One roller serves two places in a hip-worn spring mechanism.

- Place A, a slider's guideway: turns on a 5.00 mm ground pin in a hardened slot 10.1 mm wide and 5 mm deep. There are 4.9 mm between the slider's face and the pin's head. Load up to 2.4 kN, but only while standing still; it rolls almost unloaded.
- Place B, a spring follower: turns on the same size of pin and rolls on a hardened lever edge 4.5 mm wide, or on a spring-steel leaf. Load up to 353 N while rolling a few millimetres at each bend.
- Duty: 50,000 bends.
- Greased; enclosed, with some dust.
- 160 a year.

The guideway decides the size. In a 10.1 mm slot the roller is 10 mm across, so it touches one flank and rolls. A length of 4.7 mm leaves 0.2 mm between slider and pin head, and suits the lever's 4.5 mm edge.

At 2.4 kN on a flat flank the contact reaches about 2.0 GPa. Standing still, hardened bearing steel bears that; soft steel would dent. So the ring is turned from 100Cr6, hardened, and ground inside and outside.

Needles of 1.5 mm between a 5 mm pin and a 10 mm roller would leave a wall of only 1 mm. The bore therefore runs plain on the greased pin, with 0.04 mm of play. In the follower, where it turns under load, the pressure is 353/(5 × 4.7) = 15 MPa, which is light for short, slow strokes.

Edges inside and out have 0.2 mm chamfers, so that they neither dig into the track nor scrape the pin. Using one ring in both places makes a worthwhile batch of 160.

The part in build123d (millimetres):

```python
"""Track roller."""

from build123d import *

PIN_D, PIN_PLAY = 5, 0.04
ROLLER_D, ROLLER_W, ROLLER_SLEEVE_D = 10, 4.7, 6.6
AXLE_D, CAM_ROLLER_D, GUIDE_ROLLER_D, FOLLOWER_SLEEVE_D = 6, 13, 12, 10  # the cam follower
CAM_ROLLER_W, CAM_NEEDLES, ROLLER_SHIM = 4.9, (1.5, 4.8, 15), (6, 12, 0.2)  # each roller carries up to 1.7 kN on needles: diameter, length, count
CORE_HALF, FOLLOWER_HALF, ROLLER_GAP = 7, 7.1, 0.05  # half the widths of what passes between the lever plates
PIN_SHOULDER = FOLLOWER_HALF + 2 * CAM_ROLLER_W + ROLLER_SHIM[2] + 4 * ROLLER_GAP
AXLE_STUB = (5, 2.7)
ROLLER_SLEEVE_L = PIN_SHOULDER - CORE_HALF - ROLLER_W - 3 * ROLLER_GAP
GUIDE_ROLLER_W = 3
UP = (Align.CENTER, Align.CENTER, Align.MIN)


def ring(bore, outside, length, edge=0.2, mouth=0.2):
    with BuildPart() as piece:
        Cylinder(outside / 2, length, align=UP)
        if edge:
            chamfer(piece.edges().filter_by(GeomType.CIRCLE), edge)
        Hole(bore / 2)
        if mouth:
            chamfer(piece.edges().filter_by(GeomType.CIRCLE).group_by(SortBy.RADIUS)[0], mouth)
    return piece.part


RINGS = {
    "track_roller": (PIN_D + PIN_PLAY, ROLLER_D, ROLLER_W),
    "cam_roller": (AXLE_D + 2 * CAM_NEEDLES[0] + PIN_PLAY / 2, CAM_ROLLER_D, CAM_ROLLER_W),
    "guide_roller": (AXLE_STUB[0] + PIN_PLAY / 2, GUIDE_ROLLER_D, GUIDE_ROLLER_W),
    "roller_sleeve": (PIN_D + 0.1, ROLLER_SLEEVE_D, ROLLER_SLEEVE_L),
    "follower_sleeve": (AXLE_D + 0.1, FOLLOWER_SLEEVE_D, 2 * FOLLOWER_HALF),
}

result = ring(*RINGS['track_roller'])
```
